- Drives two discs in opposed orbits of 2 mm. Heights are from the plane between the discs, plus toward the motor.
- Discs: 19 mm thick, one each side of zero, on caged 9 mm rollers in 62 mm bores.
- Tapered bearings: 30 mm bore, 22.5 mm wide, inner faces at +21.8 and -21.8, each behind a 2.8 mm washer.
- Spur gear: hub from -63 to -55, internal spline of module 1 with 26 divisions, one groove left out for timing. DIN 471 rings, 28 mm, hold it.
- The arm's face is at -68.
- Up to 1,400 rpm; 33 Nm from the gear and 15 kN on each eccentric; in an emergency stop 163 Nm and up to 89 kN.
- Three shafts share each disc, so their timing must agree.
- 30,000 a year.

Rollers run directly on the eccentrics, so these need a hard surface. The splined end needs toughness more. 16MnCr5 gives both: the shaft is forged, turned and splined, then carburised with the spline end stopped off.

With 9 mm rollers in 62 mm bores the eccentrics come out at 44 mm, each offset 2 mm and opposed. A 37 mm neck, 2 mm wide, parts them, and 28.2 mm reliefs beside them let the wheel grind up to the faces. The journals are 30.02 mm, a press in the bearings.

A 3 mm slot replaces one spline tooth. It is cut first, and throws and spline are set from it, so all three shafts agree. Below the journal a 23.3 mm neck lies under the spline's root, where the hob runs out. Centres in both ends carry the shaft through turning and grinding.

CAD program (CadQuery, mm):

```python
"""Crankshaft. z = 0 is the arm's face, plus toward the motor; the brief's zero, between the discs, is at MID_Z."""

import math
import cadquery as cq

MID_Z = 68
EDGE = 0.5
PRESS = 0.02  # interference of the bearing seats, on the diameter
THROW = 2
DISC_T = 19
DRILL_POINT = 140
JOURNAL_D = 30
CONE_W = 22.5
WASHER_T = 2.8
ECCENTRIC_D = 44
CONE_SEAT = DISC_T + WASHER_T  # from MID_Z
CRANK_BOTTOM, CRANK_TOP = 1, MID_Z + CONE_SEAT + CONE_W
CRANK_SEAT_D = JOURNAL_D + PRESS  # n5
CRANK_NECK_D, CRANK_NECK_W = 37, 2  # between the eccentrics
CRANK_RELIEF_D, CRANK_RELIEF_W = 28.2, 2  # for the grinding wheel
CENTRE_D, CENTRE_PILOT_D, CENTRE_DEPTH = 6.3, 3, 7
SPLINE_MODULE, SPLINE_TEETH, SPLINE_PLAY = 1, 26, 0.03
SPLINE_D = SPLINE_MODULE * (SPLINE_TEETH + 2)
SPLINE_END, RUN_OUT_D, RUN_OUT_END, JOURNAL_START = 16.8, 23.3, 22.4, 28.2  # a neck for the hob
INDEX_W, INDEX_FLOOR_R = 3, 10  # a slot in place of one tooth
SHAFT_RING_GROOVE_D = 26.6
SHAFT_RING_GROOVE_W = 1.6
PRESSURE_ANGLE = 20
GEAR_Z, GEAR_W = 4, 10
HUB_RECESS = 1
HUB_LOW, HUB_HIGH = GEAR_Z + HUB_RECESS, GEAR_Z + GEAR_W - HUB_RECESS


def polar(radius, angle):
    return radius * math.cos(math.radians(angle)), radius * math.sin(math.radians(angle))


def tooth_half_angle(radius, module, teeth, shift, backlash):
    """Half the angle that an involute tooth takes up at this radius."""
    alpha, pitch_r = math.radians(PRESSURE_ANGLE), module * teeth / 2
    involute = lambda a: math.tan(a) - a
    thickness = module * (math.pi / 2 + 2 * shift * math.tan(alpha)) - backlash
    return math.degrees(thickness / 2 / pitch_r + involute(alpha) - involute(math.acos(min(1, pitch_r * math.cos(alpha) / radius))))


def gear_outline(plane, module, teeth, shift, backlash):
    """An involute wheel with a tooth on +x."""
    root, tip = module * (teeth / 2 + shift - 1.25), module * (teeth / 2 + shift + 1)
    radii = [root + (tip - root) * k / 8 for k in range(9)]
    flank = [(r, tooth_half_angle(r, module, teeth, shift, backlash)) for r in radii]
    pitch = 360 / teeth
    outline = plane
    for k in range(teeth):
        turn = k * pitch
        rising = [polar(r, turn - a) for r, a in flank]
        falling = [polar(r, turn + a) for r, a in reversed(flank)]
        outline = (
            outline.spline(rising)
            .threePointArc(polar(tip, turn), falling[0])
            .spline(falling)
            .threePointArc(polar(root, turn + pitch / 2), polar(root, turn + pitch - flank[0][1]))
        )
    return outline.close()


# The lower throw and the index slot point to +x; throws, spline and gear are all timed from that slot
# The splined end is left tough, outside the case
journal, spline, groove = CRANK_SEAT_D / 2, SPLINE_D / 2, SHAFT_RING_GROOVE_D / 2
low, high = MID_Z - DISC_T, MID_Z + DISC_T
cone = (CENTRE_D - CENTRE_PILOT_D) / 2 / math.tan(math.radians(30))
point = CENTRE_PILOT_D / 2 / math.tan(math.radians(DRILL_POINT / 2))
centre = [(CENTRE_D / 2, 0), (CENTRE_PILOT_D / 2, cone), (CENTRE_PILOT_D / 2, CENTRE_DEPTH), (0, CENTRE_DEPTH + point)]

crank = (
    cq.Workplane("XZ")
    .polyline([
        *[(r, CRANK_BOTTOM + depth) for r, depth in reversed(centre)],
        (spline - EDGE, CRANK_BOTTOM), (spline, CRANK_BOTTOM + EDGE),
        (spline, HUB_LOW - SHAFT_RING_GROOVE_W), (groove, HUB_LOW - SHAFT_RING_GROOVE_W), (groove, HUB_LOW), (spline, HUB_LOW),
        (spline, HUB_HIGH), (groove, HUB_HIGH), (groove, HUB_HIGH + SHAFT_RING_GROOVE_W), (spline, HUB_HIGH + SHAFT_RING_GROOVE_W),
        (spline, SPLINE_END), (RUN_OUT_D / 2, SPLINE_END), (RUN_OUT_D / 2, RUN_OUT_END), (journal, JOURNAL_START), (journal, CRANK_TOP - EDGE), (journal - EDGE, CRANK_TOP),
        *[(r, CRANK_TOP - depth) for r, depth in centre],
    ])
    .close()
    .revolve(360, (0, 0, 0), (0, 1, 0))
)

lower = cq.Workplane("XY", origin=(THROW, 0, low)).circle(ECCENTRIC_D / 2).extrude(DISC_T).faces("<Z").edges().chamfer(EDGE)
upper = cq.Workplane("XY", origin=(-THROW, 0, MID_Z)).circle(ECCENTRIC_D / 2).extrude(DISC_T).faces(">Z").edges().chamfer(EDGE)
crank = crank.union(lower).union(upper)

for d, width, z in ((CRANK_RELIEF_D, CRANK_RELIEF_W, low - CRANK_RELIEF_W / 2), (CRANK_NECK_D, CRANK_NECK_W, MID_Z),
                    (CRANK_RELIEF_D, CRANK_RELIEF_W, high + CRANK_RELIEF_W / 2)):
    crank = crank.cut(
        cq.Workplane("XZ")
        .moveTo(d / 2 + ECCENTRIC_D / 4, z)
        .slot2D(ECCENTRIC_D / 2, width)
        .revolve(360, (0, 0, 0), (0, 1, 0))
    )

spline_plane = cq.Workplane("XY", origin=(0, 0, CRANK_BOTTOM))
teeth = gear_outline(spline_plane, SPLINE_MODULE, SPLINE_TEETH, 0, SPLINE_PLAY).extrude(SPLINE_END - CRANK_BOTTOM)
gaps = cq.Workplane("XY", origin=(0, 0, CRANK_BOTTOM)).circle(SPLINE_D).extrude(SPLINE_END - CRANK_BOTTOM).cut(teeth)
crank = crank.cut(gaps)

index_slot = (
    cq.Workplane("YZ", origin=(INDEX_FLOOR_R, 0, 0))
    .slot2D(2 * SPLINE_END + INDEX_W, INDEX_W, 90)
    .extrude(spline)
)
result = crank.cut(index_slot)
```
